An underwater vehicle carries its thrusters, pump and oil bottles as round bodies of one diameter. Design the fixed half of the clamp that holds them all.

Measure from the body's axis.
- Body: 104 mm diameter, smooth; the thrusters are anodised aluminium.
- Support: a flat face 68 mm from the axis. It takes two M8 screws on the centre line, 22 mm apart along the axis. Some supports are tapped, others are drilled through.
- Loose half: a cap 40 mm wide. Its two M6 screws come in square to the support, 66 mm to each side of the axis. Its ears stop 1 mm short of the plane through the axis.
- Load: 510 N of thrust along the axis, either way.
- The body must come out without disturbing the support.
- Sea water to 2,000 m.
- 144 a year.

The saddle must grip a smooth body and stay put when the body is lifted out. That puts its own M8 screws inside the bore, under the body. The metal there is 16 mm thick. Counterbores leave 7 mm under each head and set the heads 1 mm below the bore.

It is milled from 6061 plate, 40 mm wide like the cap. The ears also stop 1 mm short of the axis plane, so a 2 mm gap remains and the M6 screws squeeze the body, not the ears. At about 6 kN each they press the halves together with 12 kN. With friction of 0.15 on both halves that holds 2 × 0.15 × 12 = 3.6 kN, seven times the thrust.

From the ears the sides slope in to a foot about 56 mm wide, which sheds metal that carries nothing. The M6 threads are 13 mm deep, about two diameters, because aluminium threads are weaker than the steel screws.

The part in FreeCAD (millimetres):

```python
"""Clamp saddle."""

import FreeCAD as App
import Part
from FreeCAD import Vector

X = Vector(1, 0, 0)
Z = Vector(0, 0, 1)
SIDES = (1, -1)  # to each side of the clamp's middle
PITCH = {3: 0.5, 4: 0.7, 5: 0.8, 6: 1, 8: 1.25, 10: 1.5, 12: 1.75, 16: 2}  # ISO 261 coarse
CLEAR = {3: 3.4, 4: 4.5, 5: 5.5, 6: 6.6, 8: 9, 10: 11, 12: 13, 16: 17}  # ISO 273
COUNTERBORE = {3: 6.5, 4: 8, 5: 10, 6: 11, 8: 14}

BODY_R = 52
CLAMP_WIDE = 40
CLAMP_EAR = 74
CLAMP_BOLT = 66
CLAMP_GAP = 1
SADDLE_HIGH = 68
CAP_EAR = 13
SADDLE_BOLT = 11
CLAMP_SCREWS = [Vector(-CAP_EAR, s * CLAMP_BOLT, 0) for s in SIDES]
SADDLE_SCREWS = [Vector(BODY_R - 1, 0, s * SADDLE_BOLT) for s in SIDES]


def sunk(spots, depth):
    return [s + X * depth for s in spots]


def drill(body, spots, d, depth):
    for s in spots:
        body = body.cut(Part.makeCylinder(d / 2, depth, s, X))
    return body


def counterbore(body, spots, size, seat, depth):
    body = drill(body, spots, CLEAR[size], depth)
    return drill(body, spots, COUNTERBORE[size], seat)


def tap(body, spots, size, depth):
    """A thread at its major diameter; the core hole goes three pitches further."""
    pitch = PITCH[size]
    body = drill(body, spots, size, depth)
    return drill(body, spots, size - pitch, depth + 3 * pitch)


def saddle_outline():
    half = [(CLAMP_GAP, CLAMP_EAR), (20, CLAMP_EAR), (SADDLE_HIGH, 30)]
    points = [(x, -y) for x, y in half] + half[::-1]
    points = [Vector(x, y, -CLAMP_WIDE / 2) for x, y in points]
    return Part.Face(Part.makePolygon(points + points[:1]))


p = saddle_outline().extrude(Z * CLAMP_WIDE)

# the four upright corners away from the gap
corners = [
    e for e in p.Edges
    if abs(e.CenterOfMass.z) < 0.001 and e.CenterOfMass.x > CLAMP_GAP + 1
]
p = p.makeFillet(4, corners)

# the bore's seam is turned to -x, clear of the saddle
bore = Part.makeCylinder(BODY_R, 2 * CLAMP_WIDE, Vector(0, 0, -CLAMP_WIDE))
p = p.cut(bore.rotated(Vector(0, 0, 0), Z, 180))

p = tap(p, sunk(CLAMP_SCREWS, CAP_EAR + CLAMP_GAP), 6, 13)
p = counterbore(p, SADDLE_SCREWS, 8, 10, 20)

result = p
Part.show(result)
```
